A cast centrifuge lid turns on two 3 mm steel pins, each lying in a pair of forks that open downward; one part must close all four forks, so that the pins, slid in sideways afterwards, can't drop out. From the pin axis and the lid's mid-plane, the fork mouths end 1.6 mm below the axis, and each pair leaves a 3.7 mm gap centred 41.5 mm to either side for a fixed lug, 2.8 to 3.4 mm thick, whose front slopes from 3.6 mm ahead of the axis to 8 mm ahead at 13 mm below, and which swings out rearward relative to the opening lid. Level with the mouths and 6 mm ahead of the axis, the lid has four bosses cored for 3.5 mm tapping screws, 27 and 48.5 mm to either side. Room ends 1.6 mm behind the axis and 7.9 mm below the mouths; damp air passes, a 200 N pull on the locked lid presses one pin down with 172 N (216 N at the lock x 69 / 83, less 8), and we need 4,000 a year.

The forks need a flat floor that holds 172 N, so this is a plain 3 mm plate of S235, laser-cut without a die and zinc-plated against the damp air. One strip, 109 x 14.6 mm, closes both pairs. It lies 0.1 mm under the pins, so they slide in freely, and ends 1.3 mm behind their axis, within the room.

Two 4 mm slots pass the lugs. They are open at the rear because the lugs leave that way as the lid opens. Their sides lie 0.15 mm behind the fork faces, which keeps the cut edges off the lugs. They end 8 mm ahead of the axis; at the plate's underside the lug reaches 5.2 mm.

Four 3.8 mm holes take 3.5 mm tapping screws, one on each side of each slot. Half the load, 86 N, acts 13.9 mm from the inner screw: 86 x 13.9 / (10.8 x 3² / 6) = 74 MPa, against a yield of 235 MPa.

The part in build123d (millimetres):

```python
"""Hinge bracket. X points to the rear, with the pin axis at X = HINGE_X; Y = 0 is the lid's mid-plane.
Z = 0 is the plate's underside, 4.6 mm below the pin axis; the upper face closes the forks."""

from build123d import *

def mirrored(*points):
    return [(x, side * y) for x, y in points for side in (1, -1)]


HINGE_X = 91.5
HINGE_Y = 41.5
HINGE_T = 3.4
BRACKET_X = 85.5
BRACKET_T = 3
BRACKET_SCREWS = mirrored((BRACKET_X, HINGE_Y - 14.5), (BRACKET_X, HINGE_Y + 7))

with BuildPart() as part:
    with BuildSketch():
        with Locations((BRACKET_X, 0)):
            RectangleRounded(14.6, 2 * HINGE_Y + 26, 1)
        with Locations(mirrored((HINGE_X, HINGE_Y))):
            SlotOverall(16, HINGE_T + 0.6, mode=Mode.SUBTRACT)
        with Locations(BRACKET_SCREWS):
            Circle(1.9, mode=Mode.SUBTRACT)
    extrude(amount=BRACKET_T)

result = part.part
```
